Pupils change the cells of this desktop kit by pushing the whole battery holder out to the left, over a lip 1.2 mm high. Something above must keep the holder down behind that lip, yet give way to a firm push by hand. That is this part.

Datum: the centre of the holder's top. The holder is 77 mm long and 41 mm wide, open at the top, with end walls 1.4 mm thick. Its two cells lie lengthwise, 9.7 mm to each side of the middle, their crests 0.2 mm below the top. Two posts, 20 mm long and 5 mm wide, stand beside it with their centres at y = ±23.3 and their tops at z = 1.5. Each takes 2 mm screws at x = ±5. Screw heads of the frame above come down to z = 8.

The holder goes in and out a few times a week, at room temperature. 300 kits a year.

The part has to be a spring and a bridge at once. A strip 20 mm wide and 1.6 mm thick spans the posts, and from it a tongue reaches over each end of the holder. One PLA print does both. It is printed solid and on its back, so that the layers run along the tongues and bending does not pull them apart.

Each tongue has two runners, 2 mm deep. The gap is 1.5 mm, so they press on the end walls with 0.5 mm of deflection, an estimated 1.3 N per tongue that is still to be tested. They stand at y = ±9.7 and so slide along the cells' crests as the holder moves. Slopes of 30° on both sides let the end walls pass under.

When the holder climbs the lip, a tongue bends 0.5 + 1.2 = 1.7 mm. Over a free length of 27.8 mm the strain is 3 × 1.6 × 1.7 / (2 × 27.8²) = 0.5%, which PLA takes. The tongues taper from 36 to 24 mm toward their tips.

CAD program (build123d, mm):

```python
"""Battery strap. Origin on its underside. Each of its two tongues presses two runners on an end wall of the holder, and so keeps that behind the lip."""

import math
from build123d import *

PLAY = 0.3  # between printed pieces that move
ST2_FREE = 2.3
BASE_T = 3
HOLDER_L = 77
HOLDER_W = 41
HOLDER_H = 20
CELL_PITCH = 19.4
HOLDER_WALL = 1.4
LIP_H = 1.2
RAMP = 30
STRAP_W, STRAP_T, STRAP_POST = 20, 1.6, 5
STRAP_Z = BASE_T + HOLDER_H + LIP_H + PLAY
CATCH_W, CATCH_PAD, CATCH_PRELOAD, CATCH_NOSE = (36, 24), 2, 0.5, 0.6  # each tongue of the strap presses with 1.3 N, and with 4 N as the holder climbs the lip
STRAP_SCREWS = [(x, side * (HOLDER_W / 2 + PLAY + STRAP_POST / 2)) for x in (-5, 5) for side in (-1, 1)]


def ramp(rise):
    """Length of a ramp that the battery holder slides on."""
    return rise / math.tan(math.radians(RAMP))


def both_sides(half):
    """An outline from its half on +x."""
    return [*half, *[(-x, y) for x, y in reversed(half)]]


def both_ways(half):
    """An outline from its half on +y."""
    return [*[(x, -y) for x, y in half], *reversed(half)]


pad, drop = (HOLDER_L - HOLDER_WALL - CATCH_PAD) / 2, STRAP_Z - BASE_T - HOLDER_H + CATCH_PRELOAD
nose = STRAP_T - CATCH_NOSE
tip = pad + CATCH_PAD + ramp(drop + nose)
with BuildPart() as strap:
    with BuildSketch(Plane.XZ):
        Polygon(*both_sides([(tip - ramp(nose), 0), (tip, nose), (tip, STRAP_T)]), align=None)
    extrude(amount=HOLDER_W, both=True)
    for side in (-1, 1):  # the runners slide along the cells' crests
        with BuildSketch(Plane.XZ.offset(side * CELL_PITCH / 2)):
            Polygon(*both_sides([(pad - ramp(drop), 0), (pad, -drop), (pad + CATCH_PAD, -drop), (tip, nose)]), align=None)
        extrude(amount=STRAP_T / 2, both=True)
    with BuildSketch() as plan:
        Rectangle(STRAP_W, HOLDER_W + 2 * (PLAY + STRAP_POST))
        Polygon(*both_sides(both_ways([(STRAP_W / 2, CATCH_W[0] / 2), (tip, CATCH_W[1] / 2)])), align=None)
        fillet(plan.vertices(), 1.5)
        with Locations(*STRAP_SCREWS):
            Circle(ST2_FREE / 2, mode=Mode.SUBTRACT)
    extrude(amount=2 * drop, both=True, mode=Mode.INTERSECT)

result = strap.part
```
